A removable guard of 2 mm sheet, under 1 kg, closes a chain compartment from below, and this small piece gives its screws something to hold in. It stands out from a 4 mm steel partition; in one of its two places the flat side of a square tube ends the room 44 mm away. The guard lies flat against its underside and has two 4.5 mm holes, 10 and 34 mm from the partition, for M4 screws 6 mm long. It gets splashed from the floor, and 120 are needed a year.

The load is only a light guard, so the thread decides the thickness. An M4 x 6 screw passes 2 mm of guard and has 4 mm left, so a 4 mm plate uses all of it and the screw ends flush.

The tab is a plain rectangle of 42 x 16 mm, laser-cut from S235, which welds to the partition. A length of 44 mm would equal the gap to the tube and leave no play: where the welded frame comes out a little narrow, the tab wouldn't go in. So 2 mm stay free at the tube's end, while the threads lie 10 and 34 mm from the partition, and the same piece fits both places.

Two M4 threads, 24 mm apart, are tapped right through on the centreline. That leaves 6 mm of steel to each long edge, and no loose nuts in a place that a hand can't reach. The tab is powder-coated together with the frame it is welded into.

CAD program (CadQuery, mm):

```python
"""Guard tab."""

import cadquery as cq

PLATE_T = 4
CARRIER_W = 336
PARTITION_X = 96
CHEEK_TUBE = (20, 2)
GUARD_TAB_W = 16
GUARD_TAB_PLAY = 2  # to the cheek's tube, as the welded frame may come out narrow
GUARD_TAB_THREAD = 4

CHEEK_TUBE_X = CARRIER_W / 2 - PLATE_T - CHEEK_TUBE[0]


def across_guard():
    return [((PARTITION_X + PLATE_T + CHEEK_TUBE_X) / 2 + side * 12, 0) for side in (-1, 1)]


def make_guard_tab():
    """Stands out from the partition, whose face lies at x = 100, and takes the guard's screws; the guard lies under z = 0"""
    x0, x1 = PARTITION_X + PLATE_T, CHEEK_TUBE_X - GUARD_TAB_PLAY
    return (
        cq.Workplane("XY")
        .moveTo((x0 + x1) / 2, 0)
        .rect(x1 - x0, GUARD_TAB_W)
        .extrude(PLATE_T)
        .faces(">Z")
        .workplane(origin=(0, 0, 0))
        .pushPoints(across_guard())
        .hole(GUARD_TAB_THREAD)
    )


result = make_guard_tab()
```
